Below a robot's knee, this part joins the knee bracket to the two side plates that hold the wheel's servo. Take the bracket's flat underside as datum: it is 20 mm wide, with four M3 holes on a 14 mm circle at 45°, one diagonal pair drilled to 3.1 mm for location. The side plates hang with their inner faces 36 mm apart, and each has M3 holes on a 14 mm circle centred 18 mm below the datum, the two level with the centre drilled to 3.1 mm; the servo's fixings begin 29 mm below. The wheel pushes up with 20 N, 36 mm to one side, and sideways with 13 N at the floor, 97 mm below the datum. Six a year.

One flat face above and two upright faces below make a U, so I bend it from a single strip of 2 mm 5052, 20 mm wide, with 2 mm inside radii. It is 36 mm over the arms, which lets the plates lie flat on the outside. The arms end round at 28 mm, 1 mm short of the servo's fixings.

The outer arm carries (13 × 97 + 20 × 36) / 34 + 10 = 68 N. That acts 12 mm from the web's screws, on a section 13.5 mm wide between the holes: 820 N·mm / 9 mm³ is 91 MPa, about half of yield.

The web's close holes lie on the diagonal that meets the bracket's close pair once the two webs are back to back. Each arm uses three holes of the plates' circle: the two level ones are close and set the plate's angle, and the lowest is 3.4 mm. A 7.5 mm bore in the web stays empty.

The model, in CadQuery:

```python
"""Shank yoke, drawn upside down: z = 0 is the bracket's underside, and +z points down the leg.
It lies web to web with the knee's bracket, so its close holes take the other diagonal."""

from math import cos, radians, sin
import cadquery as cq

M3_CLEAR = 3.4
M3_FIT = 3.1  # two opposite holes of each leg joint are drilled close, to centre and clock it
SHEET_T, BEND_R, LINK_W = 2, 2, 20
PATTERN_D, PATTERN_BORE = 14, 7.5  # the four-hole pattern of 25T servo discs
YOKE_W, YOKE_REACH = 36, 18


def pattern(start=45, count=4, at=(0, 0)):
    """Holes of the servo disc pattern, a quarter turn apart."""
    return [(at[0] + PATTERN_D / 2 * cos(radians(start + 90 * i)), at[1] + PATTERN_D / 2 * sin(radians(start + 90 * i))) for i in range(count)]


def channel(width, reach):
    """A U of sheet, the back of its web on z = 0; the arms end round about z = reach."""
    height = reach + LINK_W / 2
    inside = (
        cq.Workplane("XY", origin=(0, 0, SHEET_T))
        .box(width - 2 * SHEET_T, LINK_W, 2 * height, centered=(True, True, False))
        .edges("|Y and <Z")
        .fillet(BEND_R)
    )
    return (
        cq.Workplane("YZ")
        .moveTo(-LINK_W / 2, 0)
        .lineTo(LINK_W / 2, 0)
        .lineTo(LINK_W / 2, reach)
        .threePointArc((0, height), (-LINK_W / 2, reach))
        .close()
        .extrude(width / 2, both=True)
        .edges("|Y and <Z")
        .fillet(BEND_R + SHEET_T)
        .cut(inside)
    )


def joint_holes(plane, points):
    """Screw holes of a leg joint; the first and the one opposite locate it."""
    return (
        cq.Workplane(plane)
        .pushPoints(points[::2])
        .circle(M3_FIT / 2)
        .pushPoints(points[1::2])
        .circle(M3_CLEAR / 2)
    )


yoke = (
    channel(YOKE_W, YOKE_REACH)
    .cut(joint_holes("XY", pattern(135)).extrude(SHEET_T))
    .cut(cq.Workplane("XY").circle(PATTERN_BORE / 2).extrude(SHEET_T))
    .cut(joint_holes("YZ", pattern(0, 3, (0, YOKE_REACH))).extrude(YOKE_W, both=True))
)

result = yoke
```
